Chains of bellows run over the back of a therapy glove, and this part joins one bellows to the next and holds the joint on the cloth. The common axis lies 11 mm above the cloth. From either side comes a neck 10.5 mm across and 6 mm long, with a barbed bead 0.5 mm high, 3 mm from the first fold; the folds are up to 17.5 mm across. Air passes through at -95 to +135 kPa, and vacuum and stretched folds together pull a neck out with up to 17 N. The chain can lift one end off the cloth with 18 N. In some places two flat strips, 9.4 mm apart, lie on the cloth in front of the part, one each side of its middle. The necks go in after the part is fixed. With 130,000 needed a year, it should not matter which way round it is fitted.

Both ends are alike, so the part can't be fitted the wrong way round. Its body is 15 mm long: two sockets of 6.3 mm with a 2.4 mm land between them, whose 9 mm bore stops the necks and passes the air.

Each socket is 10 mm across, 0.5 mm tight on the neck, and that squeeze seals. An 11 mm groove 3 mm in catches the bead against the 17 N. A 0.5 mm lead-in helps the neck in.

Injection-moulded TPE is soft enough for the grooves to slip off their core pins. The mould parts at mid-length, where the two pins meet, and the outside drafts both ways from there. Two cored holes of about 2 mm keep the foot from being a thick lump.

A flange 9 mm wide, 4.5 mm long and 1 mm thick at each end takes a bar tack against the lifting force. It passes between the two strips with 0.2 mm a side.

The part in FreeCAD (millimetres):

```python
"""Collar. Its two ends are alike, so it goes on either way."""

import math
import FreeCAD as App
import Part
from FreeCAD import Vector

NECK_D = 10.5
NECK_L = 6
BEAD_AT, BEAD_H = 3, 0.5  # every open end has a barbed bead, which snaps into a groove of its socket
NECK_GRIP = 0.5
AXIS_H = 11  # from the cloth to the axis
COLLAR_L = 15
COLLAR_D = 16.4
FOOT_W = 14
COLLAR_EDGE = 0.8
FLANGE_W, FLANGE_L, FLANGE_T, FLANGE_R, SOLE_DRAFT = 9, 4.5, 1, 3, 0.1
LEAD_IN, SOCKET_D, SOCKET_L, WAY_D = 0.5, NECK_D - NECK_GRIP, NECK_L + 0.3, 9  # the sockets, and the way between those of a collar
CORING_D, CORING_AT = 2, (4.2, -7.4)  # two holes keep the wall of a foot even
DRAFT, PIN_DRAFT = 1.5, 0.6
PLAY = 0.2


def arch(x, d, less=0.0):
    """A holder's section at x: round on top, its sides running down to the foot. less: what the draft takes all round."""
    r, foot, low = d / 2 - less, FOOT_W / 2 - less, -AXIS_H + min(less, SOLE_DRAFT)
    # the sides touch the round at this angle
    touch = math.atan2(low, foot) + math.acos(r / math.hypot(foot, low))
    y, z = r * math.cos(touch), r * math.sin(touch)
    right, left = Vector(x, foot, low), Vector(x, -foot, low)
    return Part.Wire([
        Part.makeLine(right, Vector(x, y, z)),
        Part.Arc(Vector(x, y, z), Vector(x, 0, r), Vector(x, -y, z)).toShape(),
        Part.makeLine(Vector(x, -y, z), left),
        Part.makeLine(left, right),
    ])


def drawn(run):
    """What the draft takes over that length."""
    return run * math.tan(math.radians(DRAFT))


def bore(corners):
    outline = [(corners[0][0], 0), *corners, (corners[-1][0], 0), (corners[0][0], 0)]
    profile = Part.Face(Part.makePolygon([Vector(x, y, 0) for x, y in outline]))
    return profile.revolve(Vector(0, 0, 0), Vector(1, 0, 0), 360)


def rim(shape, x):
    """The edges of a holder's end face at x, but for the one on the cloth."""
    return [e for e in shape.Edges if abs(e.CenterOfMass.x - x) < 1e-4 and e.CenterOfMass.z > 1 - AXIS_H]


def socket(mouth, way):
    """Corners of a socket, from its mouth inward: lead-in, lip, the groove for the bead, and its taper."""
    corners = [(0, LEAD_IN), (LEAD_IN, 0), (BEAD_AT - PLAY, 0), (BEAD_AT, BEAD_H), (BEAD_AT + 2 * BEAD_H - PLAY, BEAD_H), (SOCKET_L, 0)]
    return [(mouth + way * run, SOCKET_D / 2 + rise) for run, rise in corners]


def rounded(width, height, r):
    """A rectangle with round corners, centred in the XY plane."""
    x, y = width / 2 - r, height / 2 - r
    corners = [(x, y, 0), (-x, y, 90), (-x, -y, 180), (x, -y, 270)]
    arcs = [Part.makeCircle(r, Vector(cx, cy, 0), Vector(0, 0, 1), a, a + 90) for cx, cy, a in corners]
    edges = []
    for arc, following in zip(arcs, arcs[1:] + arcs[:1]):
        edges += [arc, Part.makeLine(arc.Vertexes[-1].Point, following.Vertexes[0].Point)]
    return Part.Wire(edges)


def flange(face, way):
    """The sewing flange at a collar's face, drafted to its end, with round corners."""
    upright = App.Rotation(Vector(1, 1, 1), 120)  # x to y, y to z
    sections = []
    for run in (0, FLANGE_L + 2):
        less = run * math.tan(math.radians(PIN_DRAFT))
        section = rounded(FLANGE_W - 2 * less, FLANGE_T - 2 * less, FLANGE_T / 3 - less)
        section.Placement = App.Placement(Vector(face - way + way * run, 0, SOLE_DRAFT + FLANGE_T / 2 - AXIS_H), upright)
        sections.append(section)
    tab = Part.makeLoft(sections, True, True)
    outline = Part.Face(rounded(2 * FLANGE_L, FLANGE_W + PLAY, FLANGE_R)).extrude(Vector(0, 0, -AXIS_H))
    return tab.common(outline.translated(Vector(face, 0, 0)))


def coring(*stations, parting):
    """The two holes in a foot, drafted away from the parting."""
    ends = [(x, CORING_D / 2 + drawn(abs(x - parting)) / 2) for x in sorted({*stations, parting})]
    return [bore(ends).translated(Vector(0, side * CORING_AT[0], CORING_AT[1])) for side in (-1, 1)]


half = COLLAR_L / 2
collar = Part.makeLoft([arch(-half, COLLAR_D, drawn(half) / 2), arch(0, COLLAR_D), arch(half, COLLAR_D, drawn(half) / 2)], True, True)
collar = collar.makeChamfer(COLLAR_EDGE, rim(collar, -half) + rim(collar, half))
collar = collar.multiFuse([flange(-half, -1), flange(half, 1)]).removeSplitter()
stop_ring = [(SOCKET_L - half, WAY_D / 2), (half - SOCKET_L, WAY_D / 2)]
for hole in [bore(socket(-half, 1) + stop_ring + socket(half, -1)[::-1]), *coring(-half, half, parting=0)]:
    collar = collar.cut(hole)

result = collar
Part.show(result)
```
